Under a serving robot's chassis, four of these watch the floor for stairs. We need 120 a year, all alike.

Datum: the centre of an opening in the chassis plate, 26.6 x 30.6 mm with corners of 7.3 mm radius, the longer side along the shoe's line of sight. The plate is 5 mm thick and its underside is 66 mm above the floor. It has two 4.5 mm screw holes, 20 mm to each side of the datum.

- Hold two floor sensors, 8 mm barrels 20 long. Their faces sit 22 mm to each side, 16 ahead and 27 above the floor. They look 16 degrees down, and 40 degrees outward to their own side.
- In two of the four places, hold a brass charging contact 7 mm ahead of the datum: head 26 mm across and 3 high, its face 18 mm above the floor; shank 10 mm across and 8 long, with an M4 thread in its end.
- Lead all wires up through the opening, guarded from the plate's edge.
- Room: 70 mm wide and 50 long, between swinging castors.
- Splashes and dust from the floor.

Two bores that point outward and down at compound angles, and meet in one wire well, would need several tilted set-ups on a mill. Printed in PA12 they come free, and the plastic also insulates the charging contact.

The body is 54 x 40 x 45 mm with rounded corners, so its underside hangs 21 mm above the floor. The sensor bores are 8.2 mm and break into the well behind, where the leads turn upward. Nothing in a bore stops or grips the sensor, so each is glued in, with its face 2.3 mm inside the bore's mouth; the glue also keeps splashes out. The well's 2 mm wall carries on through the plate as a collar and ends 1 mm above it. That locates the shoe and keeps the wires off the cut edge.

The contact's shank sits in a 10.4 mm recess, 8.2 deep. Above it, 3 mm of floor is left, and an M4 screw from inside the well clamps the contact through that. In the two shoes without a contact, an open 4.5 mm hole for this screw would let splashes and dust into the well. So the hole is printed only 2 mm deep, and the last 1 mm of floor keeps the well shut. In the two shoes that take a contact, it is drilled through at 4.5 mm from inside the well, before contact and sensors go in. Two thread-forming screws come down through the plate into 2.8 mm holes, 20 mm either side of the middle, clear of the well.

The part in build123d (millimetres):

```python
"""Sensor shoe. It stands on z = 0, which is 21 mm above the floor, and looks along -y; the centre of the chassis opening is straight above the origin. Its well rises through the chassis as a collar, which locates it and guards the leads."""

from math import copysign
from build123d import *

CLEAR = {3: 3.4, 4: 4.5, 5: 5.5, 6: 6.6, 8: 9, 10: 10.5}  # clearance holes by thread
THICK = 5


def pairs(*points):
    """Each point and its twin on the other side of the shoe."""
    return [(side * x, *rest) for x, *rest in points for side in (1, -1)]


SHOE_SIZE = (54, 40, 45)
SHOE_WELL = (22, 26)
SHOE_SCREWS = pairs((20, 0))
SHOE_WALL = 2
SHOE_FLOOR = 11.2
CONTACT_SHANK = (10, 8)
CONTACT_Y = -7
CONTACT_WEB = 1  # shuts the contact screw's hole; drilled through where a contact is fitted
FLOOR_SENSOR, FLOOR_SENSOR_AT, FLOOR_SENSOR_SPLAY, FLOOR_SENSOR_DIP = (8, 20), (22, -16, 6), 40, 16
PILOT_HOLE = {2.9: 2.3, 3.5: 2.8}  # for thread-forming screws in nylon
UP = (Align.CENTER, Align.CENTER, Align.MIN)


def holes(diameter, places, depth=None):
    with Locations(*places):
        Hole(diameter / 2, depth)


FLOOR_SENSOR_SEATS = [Location(at, (0, 0, copysign(FLOOR_SENSOR_SPLAY, at[0]))) * Rot(90 + FLOOR_SENSOR_DIP, 0, 0) for at in pairs(FLOOR_SENSOR_AT)]

with BuildPart() as shoe:
    with BuildSketch():
        RectangleRounded(*SHOE_SIZE[:2], 10)
    extrude(amount=SHOE_SIZE[2])
    with BuildSketch():
        RectangleRounded(*[size + 2 * SHOE_WALL for size in SHOE_WELL], 7)
    extrude(amount=SHOE_SIZE[2] + THICK + 1)
    chamfer(shoe.edges().group_by(Axis.Z)[-1], 0.6)
    with BuildSketch(Plane.XY.offset(SHOE_FLOOR)):
        RectangleRounded(*SHOE_WELL, 5)
    extrude(amount=SHOE_SIZE[2], mode=Mode.SUBTRACT)
    holes(PILOT_HOLE[3.5], [(x, y, SHOE_SIZE[2]) for x, y in SHOE_SCREWS], 16)
    holes(CONTACT_SHANK[0] + 0.4, [(0, CONTACT_Y)], CONTACT_SHANK[1] + 0.2)
    holes(CLEAR[4], [(0, CONTACT_Y, SHOE_FLOOR)], SHOE_FLOOR - CONTACT_SHANK[1] - 0.2 - CONTACT_WEB)
    with Locations(*[seat * Pos(0, 0, -FLOOR_SENSOR[1] - 6) for seat in FLOOR_SENSOR_SEATS]):
        Cylinder(FLOOR_SENSOR[0] / 2 + 0.1, 2 * FLOOR_SENSOR[1], align=UP, mode=Mode.SUBTRACT)

result = shoe.part
```
